- Spacer between a bought swivel castor and the corner of a robot's deck. Each robot has two, so 40 a year.
- Castor: top plate 46 square, M4 clearance holes on 34 x 34, overall height 50 mm.
- Deck: underside 72 mm above the floor, M4 clearance holes on the same 34 x 34, centred 25 mm from both edges of the corner. Screws come from above.
- Castor and deck must each come off without loosening the other.
- Worst load: the whole loaded truck on one castor, 33 N.
- Indoor floor, dry sand; no budget for tooling.

The gap is 72 - 50 = 22 mm, and that is the block's height. A square of 50 mm carries the whole castor plate and ends flush with both edges of the deck.

It is printed in PLA. At 33 N on some 1,700 mm² the pressure is about 0.02 MPa, so strength is no question. Threads in plastic would wear, so the screws go into M4 heat-set inserts in 5.6 mm holes: four from below for the castor, two from above for the deck. The two upper ones lie on a diagonal, straight above two of the lower ones. Each hole is 9 mm deep, so 4 mm of plastic stays between them and the two joints are independent.

The usual M4 insert 8 mm long asks for 5.6 mm. A 5 mm hole is 0.6 mm too tight: in it the insert starts crooked and pushes molten plastic up onto the faces.

Round the inserts there is 5.2 mm of wall to the outside and 6.2 mm to the central bore. That bore, 30 mm across, takes 15.5 cm³ out of 55. The block prints on its underside without support.

The model, in build123d:

```python
"""Castor block."""

from build123d import *

UP = (Align.CENTER, Align.CENTER, Align.MIN)
DOWN = (Align.CENTER, Align.CENTER, Align.MAX)
SIDES = (1, -1)  # both ways from the middle, along x and y
INSERT_D, INSERT_L = 5.6, 8  # heat-set insert M4: its hole and its length
BLOCK, BLOCK_H = 50, 22
BLOCK_BORE, BLOCK_EDGE = 30, 0.5
CASTOR_HOLES = 34


def grid_of(x, y, centre=(0, 0)):
    return [(centre[0] + i * x / 2, centre[1] + j * y / 2) for i in SIDES for j in SIDES]


CASTOR_GRID = grid_of(CASTOR_HOLES, CASTOR_HOLES)
BLOCK_DIAGONAL = CASTOR_GRID[::3]

with BuildPart() as block:
    Box(BLOCK, BLOCK, BLOCK_H, align=UP)
    fillet(block.edges().filter_by(Axis.Z), BLOCK_EDGE * 2)
    Hole(BLOCK_BORE / 2)
    with Locations(*CASTOR_GRID):  # inserts for the castor
        Cylinder(INSERT_D / 2, INSERT_L + 1, align=UP, mode=Mode.SUBTRACT)
    with Locations(*[(x, y, BLOCK_H) for x, y in BLOCK_DIAGONAL]):  # inserts for the deck
        Cylinder(INSERT_D / 2, INSERT_L + 1, align=DOWN, mode=Mode.SUBTRACT)
    chamfer(block.faces().sort_by(Axis.Z)[0].outer_wire().edges(), BLOCK_EDGE)

result = block.part
```
